- Front half of a small tilting camera case; it holds the camera module.
- Datum: tilt axis along x; lens looks along z, y is up when level; mm.
- Module: base 8 x 8, z 3.6 to 6.0; lens 6.4 across, ending at z 9.6. It is put in from behind and glued.
- Rear half: meets this one at z 0; two 1.4 x 4 tapping screws come from behind at (±6.9, 0).
- Pivots: spigots, 4.0 across, pushed in through the ears from outside and then glued, reach in along x to ±10.2. The ears that carry them have inner faces at x ±12.6.
- A rubber ring with 1.0 cord lies round each spigot, between ear and case, and must be squeezed to hold the tilt.
- Stop when level: fixed ribs at y 7.54, x ±6 to ±7.1, z 4.6 to 6.0.
- One a drone, 200,000 a year.

The rings decide the width. With the case's sides at x ±11.8, each gap to an ear is 0.8 mm, and the 1.0 mm cord is squeezed by 0.2 mm. The height follows from the stop: a case 15.2 mm high just meets the ribs when level.

I mould it in ABS with 1 mm walls, as a cup open to the rear. The spigot holes are 4.2 mm across and lie on the joint. Each half carries half of each hole, so the mould needs no slides. The case is screwed shut before it goes between the ears; the rings follow, and then the spigots are pushed in from outside.

Four short ribs hang from the front wall and end at z 6.0. The module's base is glued against them, which sets the lens to its depth. The lens hole is 6.6 mm and flares to 8.2 mm through a raised rim.

The two screw bosses reach 0.4 mm past the joint, to locate the rear half.

The model, in build123d:

```python
"""Camera front."""

import math
from build123d import *

WALL = 1.0
DRAFT = 1.0
RIB_DRAFT = 0.6
PILOT_D = 1.1
BOSS_D = 3.4
CAMERA_X, CAMERA_R, CAMERA_NOSE, LENS_D = 11.8, 7.6, 9.6, 6.4
CAMERA_SCREW_X = 6.9
SPIGOT_D = 4.0
MODULE_Z = (3.6, 6.0)


def slope(degrees):
    return math.tan(math.radians(degrees))


def outline(corners, inset=0.0, z=0.0):
    """A closed outline through corners (x, y, radius), moved inward by inset."""
    points = [Vector(c[0], c[1], z) for c in corners]
    if sum(a.cross(b).Z for a, b in zip(points, points[1:] + points[:1])) < 0:
        return outline(corners[::-1], inset, z)
    runs = []
    for k, corner in enumerate(corners):
        u, v = (points[k] - points[k - 1]).normalized(), (points[(k + 1) % len(points)] - points[k]).normalized()
        turn = math.atan2(u.cross(v).Z, u.dot(v))
        inward = Vector(0, 0, 1).cross(u + v).normalized()
        at = points[k] + inward * (inset / math.cos(turn / 2))
        if len(corner) < 3 or not corner[2]:
            runs.append([at])
            continue
        radius = max(corner[2] - math.copysign(1, turn) * inset, 0.2)
        reach, bulge = radius * abs(math.tan(turn / 2)), math.copysign(radius / math.cos(turn / 2) - radius, turn)
        runs.append([at - u * reach, at + inward * bulge, at + v * reach])
    edges = []
    for run, following in zip(runs, runs[1:] + runs[:1]):
        if len(run) > 1:
            edges.append(Edge.make_three_point_arc(*run))
        edges.append(Edge.make_line(run[-1], following[0]))
    return Wire(edges)


def prism(corners, z0, z1, inset=0.0, draft=DRAFT):
    """The outline at z0, drawn to z1 and narrowing by the draft on its way."""
    if not draft:
        return Solid.extrude(Face(outline(corners, inset, z0)), (0, 0, z1 - z0))
    return Solid.make_loft([outline(corners, inset, z0), outline(corners, inset + abs(z1 - z0) * slope(draft), z1)], ruled=True)


def oblong(x0, x1, y0, y1, radius=0):
    return [(x0, y0, radius), (x1, y0, radius), (x1, y1, radius), (x0, y1, radius)]


def rib(x0, x1, y0, y1, z0, z1, draft=RIB_DRAFT):
    """A rib with its root at z0 and its tip at z1."""
    return prism(oblong(x0, x1, y0, y1), z0, z1, draft=draft)


def slab(x0, x1, y0, y1, z0, z1):
    return rib(x0, x1, y0, y1, z0, z1, 0)


def turned(profile, x=0.0, y=0.0):
    """A profile of (radius, z) revolved about the upright through x, y."""
    face = Face(Wire.make_polygon([(r, 0, z) for r, z in profile]))
    return Solid.revolve(face, 360, Axis.Z).moved(Location((x, y, 0)))


def post(x, y, d, z0, z1, draft=RIB_DRAFT):
    """A boss that is d across at z1, its tip, and thicker at z0."""
    return turned([(0, z0), (d / 2 + abs(z1 - z0) * slope(draft), z0), (d / 2, z1), (0, z1)], x, y)


def pin(x, y, d, z0, z1):
    return post(x, y, d, z0, z1, 0)


def pair(shape):
    """A feature and its mirror image on the other flank."""
    return [shape, shape.mirror(Plane.YZ)]


def camera_front_body(depth):
    """The camera is drawn about its tilt axis, with the lens along +z."""
    return prism(oblong(-CAMERA_X, CAMERA_X, -CAMERA_R, CAMERA_R, 2.2), -depth, CAMERA_NOSE - depth, depth)


def camera_bore():
    return Plane.YZ.location * pin(0, 0, SPIGOT_D + 0.2, -20, 20) - slab(-10, 10, -5, 5, -5, 5)


with BuildPart() as front:
    add(camera_front_body(0))
    fillet(front.edges().group_by(Axis.Z)[-1], 1.8)
    add(prism(oblong(-7, 7, -5.2, 5.2, 2), CAMERA_NOSE, CAMERA_NOSE + 0.6, draft=30))
    with BuildPart(mode=Mode.SUBTRACT) as room:
        add(camera_front_body(WALL))
        fillet(room.edges().group_by(Axis.Z)[-1], 0.8)
    add(camera_bore(), mode=Mode.SUBTRACT)
    # ribs that the module is glued to, and screw bosses
    inner = CAMERA_NOSE - WALL
    for s in (1, -1):
        add(pair(rib(2.3, 3.6, s * 2.7, s * (CAMERA_R - 0.9), inner + 0.1, MODULE_Z[1])))
    add(pair(post(CAMERA_SCREW_X, 0, BOSS_D, inner, -0.4)))
    add(pair(post(CAMERA_SCREW_X, 0, PILOT_D - 0.08, -0.4, 4)), mode=Mode.SUBTRACT)
    add(turned([(0, inner), (LENS_D / 2 + 0.1, inner), (LENS_D / 2 + 0.1, CAMERA_NOSE), (LENS_D / 2 + 0.9, CAMERA_NOSE + 0.6), (0, CAMERA_NOSE + 0.6)]), mode=Mode.SUBTRACT)

result = front.part
```
